Behind each photograph in a locket something soft has to push the picture forward against its clear cover, whatever the thickness of the paper.

- It goes in through the rim's opening: an oval of 28 x 21 mm, cut straight on one long side so that 20.35 mm remains.
- Behind the cover the domed shell leaves 1.6 mm at the middle. At the edge of the opening it leaves 0.73 mm at the ends of the oval, 0.79 mm on the catch side and 0.89 mm on the straight side. The photograph takes its share of this.
- The wearer takes it out and puts it back whenever the picture changes.
- It must not scratch the polished inside or mark the print.
- It is fitted after plating and sees no heat.
- 20,000 a year, one for each half.

Felt 1 mm thick is soft enough for the print and for polished metal, and takes up different papers by squeezing. The room at the edge is 0.73 to 0.89 mm, so even without a photograph the felt is pressed by 0.11 mm on the straight side and 0.27 mm at the ends. That edge pressure holds the stack against the cover. The middle, with 1.6 mm of room, stays free.

The outline is that of the rim's opening, 28 x 20.35 mm with the same straight side. It therefore drops in flat, without folding, and covers the whole visible area. It has no other features, so a steel-rule die cuts it from sheet.

CAD program (CadQuery, mm):

```python
"""Backing."""

import math

import cadquery as cq

LENGTH, WIDTH = 32, 25
A, B = LENGTH / 2, WIDTH / 2
WINDOW_INSET = 2
HINGE_WEB = 1.7  # the least width of a rim along the hinge, where it bears the knuckles
BACKING_T = 1  # the dome squeezes the edge of the felt by about a fifth, which presses the portrait to the cover
TUBE_D, TUBE_SUNK = 1.4, 0.2  # the axis lies so far inside the outline
HINGE_GAP = 0.05  # solder on one half, running clearance on the other; set with shims while soldering
HINGE_Y = TUBE_SUNK - B
CRADLE_R = TUBE_D / 2 + HINGE_GAP


def window():
    """The opening of a rim, straight along the hinge."""
    a, b = A - WINDOW_INSET, B - WINDOW_INSET
    y = HINGE_Y + CRADLE_R + HINGE_WEB
    t = math.asin(-y / b)
    return (
        cq.Workplane("XY")
        .moveTo(a * math.cos(t), y)
        .ellipseArc(a, b, -math.degrees(t), 0)
        .ellipseArc(a, b, 0, 180 + math.degrees(t))
        .close()
    )


backing = window().extrude(BACKING_T)

result = backing
```
